Inside a fire nozzle's 92 mm bore, something must hold a central stem without spoiling the stream of 80 L/s. The stem has an M10 end behind a 14 mm shoulder and carries a 72 mm baffle, on which 1.0 MPa can push downstream with up to 4.1 kN; a screwed ring with an 82 mm bore closes on the support from downstream, and a vane insert backs it from upstream. The outlet gap beyond has an area of 1,990 mm²; the water may be dirty or carry foam agent, and 150 are needed a year.

The support has to be strong along the stream and thin across it. I cut it from 12 mm 304 plate: a rim, a 24 mm hub and three legs only 7 mm wide, with their depth along the flow.

Each leg takes a third of 4.1 kN over a free length of 28 mm. The narrow rim can tilt on its seat, so I count on no clamping there, and the hub end takes the whole moment: 1,360 × 28 / (7 × 12² / 6) = about 227 MPa. 304 yields at about 210 MPa, so the legs as drawn are too weak by some 8%, with no margin. They must be made 10 mm wide before the part is cut: that gives 1,360 × 28 / (10 × 12² / 6) = about 159 MPa, and still leaves about 3,700 mm² open.

As drawn, about 3,900 mm² stays open, almost twice the outlet gap, so the water passes at about half the jet's speed; with the 10 mm legs it passes at about 54%. The rim is 91.7 mm outside and 6 mm wide. It drops into the bore and bears on the screwed ring, so it needs no fixing of its own.

The shape is flat, so a laser cuts it without tooling. The 10.2 mm stem hole is drilled in a jig, to be round and central.

The model, in CadQuery:

```python
"""Spider."""

import cadquery as cq

VANE_D = 92
SPIDER_T = 12


def spoked(d, rim, hub, spokes, width, thickness):
    windows = cq.Workplane("XY").circle(d / 2 - rim).circle(hub / 2).extrude(thickness)
    bar = cq.Workplane("XY").box(d / 2, width, thickness, centered=(False, True, False))
    for k in range(spokes):
        windows = windows.cut(bar.rotate((0, 0, 0), (0, 0, 1), 360 * k / spokes))
    windows = windows.edges("|Z").fillet(min(2, width))
    return cq.Workplane("XY").circle(d / 2).extrude(thickness).cut(windows)


STEM_THREAD = 10

spider = (
    spoked(VANE_D - 0.3, 6, 24, 3, 7, SPIDER_T)
    .faces(">Z")
    .workplane(origin=(0, 0, SPIDER_T))
    .hole(STEM_THREAD + 0.2)
)

result = spider
```
